Fingers must be kept off a motor pulley and the two belt runs below it, at the back of an electric actuator. The motor slides 2 mm up or down to tension the belt, and this part moves with it. Datum: the motor's axis, on the rear face of the yoke that carries the part.

- Yoke: four M4 threads, 51.5 mm either side, 16.7 mm above and 65.3 mm below the axis.
- Pulley: 56 mm across its flanges. The shaft ends 35 mm behind the yoke.
- Belt: from 1.5 to 26.5 mm behind the yoke; its runs widen downward to 35.4 mm either side at 77 mm below the axis.
- Side walls of the housing: 58 mm either side.
- A fixed plate lies below, its top 77.3 mm under the axis with the motor at its lowest. The part must come off backward over it. In front of the plate a fixed tray, 88 mm wide and with its top level with the plate's, encloses the rest of the belt.
- 300 a year.

Nothing loads this part but a stray hand, so 1.5 mm 5052 sheet will do; it folds well and needs no tooling at 300 a year. One laser-cut blank makes back, two sides, a lid and four feet.

It is 82 mm wide, which leaves 39.5 mm inside each way, 4 mm clear of the belt at its widest. The back stands 38 mm behind the yoke, 1.5 mm clear of the shaft's end. The lid passes 2.2 mm over the pulley flanges. It is narrower than the back, so its bend stays clear of the side bends.

The lower end is open for the belt and stops 76.8 mm below the axis. That clears the fixed plate by 0.5 mm even with the motor at its lowest, so the guard draws straight off. The feet turn outward, where a key reaches their screws from behind, and end 1 mm short of the side walls.

The part as drawn misses one need: with the motor high, a fingertip can reach the belt between guard and tray. The gap there is 2.5 mm at mid-slide, but 4.5 mm with the motor at its highest. Behind a slot of over 4 mm ISO 13857 asks for 10 mm to the danger, and the belt runs less than 9 mm inside the tray's outer face. The four holes in the feet must become slots that reach 1 mm further up. With the motor above mid-slide the guard is then set 1 mm lower on its screws: the gap is 3.5 mm at most, for which 2 mm is enough, and the lid still passes 1.2 mm over the pulley flanges.

The part in CadQuery (millimetres):

```python
"""Belt guard. Covers the motor pulley and both runs of the belt; its feet lie on the yoke, and its back is at -z.

z = 0 is the yoke's rear face and y points up; the motor's axis is at x = 0, y = 159.3.
"""

import cadquery as cq

SCREW_Z = 45
CLEAR = {3: 3.4, 4: 4.5, 5: 5.5, 6: 6.6, 8: 9}
TENSION = 2
REAR_H = 70
GUARD_T, GUARD_R, GUARD_W, GUARD_DEEP, GUARD_GAP = 1.5, 1.5, 82, 38, 0.5
TRAY_TOP = SCREW_Z + REAR_H / 2
GUARD_LOW, GUARD_TOP = TRAY_TOP + TENSION + GUARD_GAP, 191  # it comes off backward over the rear plate
GUARD_FEET, FOOT_L, FOOT_SPAN, FOOT_SCREW_Y = (94, 176), 16, 114, 51.5


def feet(width, heights):
    """Tabs that are bent outward from both walls and lie on z = 0, each with its screw hole."""
    outer, inner, low = width / 2, width / 2 - GUARD_T, -2 * (GUARD_R + GUARD_T)
    foot = (
        cq.Workplane("XZ")
        .polyline([
            (inner, low), (inner, 0), (FOOT_SPAN / 2, 0),
            (FOOT_SPAN / 2, -GUARD_T), (outer, -GUARD_T), (outer, low),
        ])
        .close()
        .extrude(FOOT_L / 2, both=True)
    )
    foot = foot.edges("|Y").edges(">>Z[-2]").edges("<X").fillet(GUARD_R)
    foot = foot.edges("|Y and >Z and <X").fillet(GUARD_R + GUARD_T)
    foot = foot.cut(cq.Workplane("XY").center(FOOT_SCREW_Y, 0).circle(CLEAR[4] / 2).extrude(-GUARD_T))
    pair = foot.union(foot.mirror("YZ"))

    tabs = cq.Workplane("XY")
    for y in heights:
        tabs = tabs.union(pair.translate((0, y, 0)))
    return tabs


side, back, bend = GUARD_W / 2, -GUARD_DEEP, GUARD_R + GUARD_T

channel = (
    cq.Workplane("XZ", origin=(0, GUARD_LOW, 0))
    .polyline([
        (-side, -bend), (-side, back), (side, back), (side, -bend),
        (side - GUARD_T, -bend), (side - GUARD_T, back + GUARD_T),
        (GUARD_T - side, back + GUARD_T), (GUARD_T - side, -bend),
    ])
    .close()
    .extrude(-(GUARD_TOP - bend - GUARD_LOW))
)
channel = channel.edges("|Y").edges(">>Z[1]").fillet(GUARD_R)
channel = channel.edges("|Y and <Z").fillet(bend)

lid = (
    cq.Workplane("YZ")
    .polyline([
        (GUARD_TOP - 2 * bend, back), (GUARD_TOP, back), (GUARD_TOP, -bend),
        (GUARD_TOP - GUARD_T, -bend), (GUARD_TOP - GUARD_T, back + GUARD_T),
        (GUARD_TOP - 2 * bend, back + GUARD_T),
    ])
    .close()
    .extrude(GUARD_W / 2 - bend - GUARD_GAP, both=True)
)
lid = lid.edges("|X").edges(">>Z[1]").edges(">Y").fillet(GUARD_R)
lid = lid.edges("|X and <Z and >Y").fillet(bend)

result = channel.union(lid).union(feet(GUARD_W, GUARD_FEET))
```
